- Job: carries a driven half shaft of a cart's rear axle and passes the wheel load into the frame.
- Datum: the inner face of the frame's hanger plate; distances run outward along the axle.
- Hanger: a 50 mm bore, its seat face at 5.5 mm and 88 mm wide, four M6 threads on a 68 mm circle at 45°.
- Shaft: two sealed ball bearings, 20 x 42 x 12 mm, are pressed on it at 0 to 12 and 38 to 50 mm, with a 26 mm spacer between their inner rings. Shaft and bearings must go together with the housing on the bench and then into the cart as one unit.
- The wheel's middle is at 80 mm and carries 1,030 N.
- The shaft may float 0.2 mm endways.
- Mud and water; 40 a year.

The wheel hangs outside both bearings. With 38 mm between their middles, the outer one carries 1,030 x 74 / 38 = 2.0 kN and the inner one 1.0 kN the other way. So the housing uses the full 50 mm of length and has a seat at each end.

The load stands still against the housing, so here the outer rings may slide: the seats are 42.02 mm wide. Each is 12.1 mm deep, which leaves a 25.8 mm shoulder between rings that the spacer holds 26 mm apart. That is the 0.2 mm of float, and the shoulder keeps the shaft in.

A 5.5 mm spigot, 0.03 mm under 50, centres the housing in the hanger. The flange is 86 mm wide and 8 mm thick, with four 6.6 mm holes. The load tilts it with 77 N·m, about 530 N on each of the two most loaded screws. I turn it from C45 in one piece, with a 4 mm wall round the bearings, and zinc plate it.

CAD program (FreeCAD, mm):

```python
"""Axle housing."""

import math

import FreeCAD as App
import Part
from FreeCAD import Vector

PLATE = 6
CLEAR = {3: 3.4, 4: 4.5, 5: 5.5, 6: 6.6, 8: 9}  # clearance holes
LEAD_IN = 0.5
SLIP = 0.03
RING_PLAY = 0.02
B6004 = (20, 42, 12)
SEAT_SHOULDER, END_FLOAT = 36, 0.2  # bore between two 6004 bearings; a half shaft's end play
HANGER_X = 58
SPOT_FACE = (88, 0.5)
HOUSING_END, HOUSING_D, HOUSING_FLANGE_D, HOUSING_FLANGE_T, HOUSING_PCD = 108, 50, 86, 8, 68


def ring(pcd, start=45, count=4):
    angles = [math.radians(start + k * 360 / count) for k in range(count)]
    return [(pcd / 2 * math.cos(a), pcd / 2 * math.sin(a)) for a in angles]


def holes(shape, d, spots, z0=-1, z1=20):
    return shape.cut([Part.makeCylinder(d / 2, z1 - z0, Vector(x, y, z0)) for x, y in spots])


def section(*points):
    """Half a turned section through (diameter, z) points, to be revolved about z."""
    corners = [Vector(d / 2, 0, z) for d, z in points]
    return Part.Face(Part.makePolygon(corners + corners[:1]))


def stepped(steps, inside=False, start=0):
    """The (diameter, z) line of a shaft or bore of (diameter, end) steps; each edge that stands out gets its lead-in, a slight step a ramp."""
    way, line = -1 if inside else 1, []
    for k, (d, end) in enumerate(steps):
        begin = steps[k - 1][1] if k else start
        before, after = (way * (d - steps[n][0]) if 0 <= n < len(steps) else 9 for n in (k - 1, k + 1))
        line += [(d - 2 * way * LEAD_IN, begin), (d, begin + LEAD_IN)] if before > 2 * LEAD_IN else [(d, begin + (before > 0))]
        line += [(d, end - LEAD_IN), (d - 2 * way * LEAD_IN, end)] if after > 2 * LEAD_IN else [(d, end - (after > 0))]
    return line


def turned(outside, inside):
    return section(*outside, *inside[::-1]).revolve(Vector(0, 0, 0), Vector(0, 0, 1), 360)


def bearing_bore(length, fit, depth):
    return stepped([(B6004[1] + fit, depth), (SEAT_SHOULDER, length - depth), (B6004[1] + fit, length)], inside=True)


HOUSING_L, HOUSING_SEAT = HOUSING_END - HANGER_X, PLATE - SPOT_FACE[1]
HOUSING_OUT = stepped([(HOUSING_D - SLIP, HOUSING_SEAT), (HOUSING_FLANGE_D, HOUSING_SEAT + HOUSING_FLANGE_T), (HOUSING_D, HOUSING_L)])
HOUSING_IN = bearing_bore(HOUSING_L, RING_PLAY, B6004[2] + END_FLOAT / 2)

housing = turned(HOUSING_OUT, HOUSING_IN)  # seats for two 6004 bearings
housing = holes(housing, CLEAR[6], ring(HOUSING_PCD))

result = housing
Part.show(result)
```
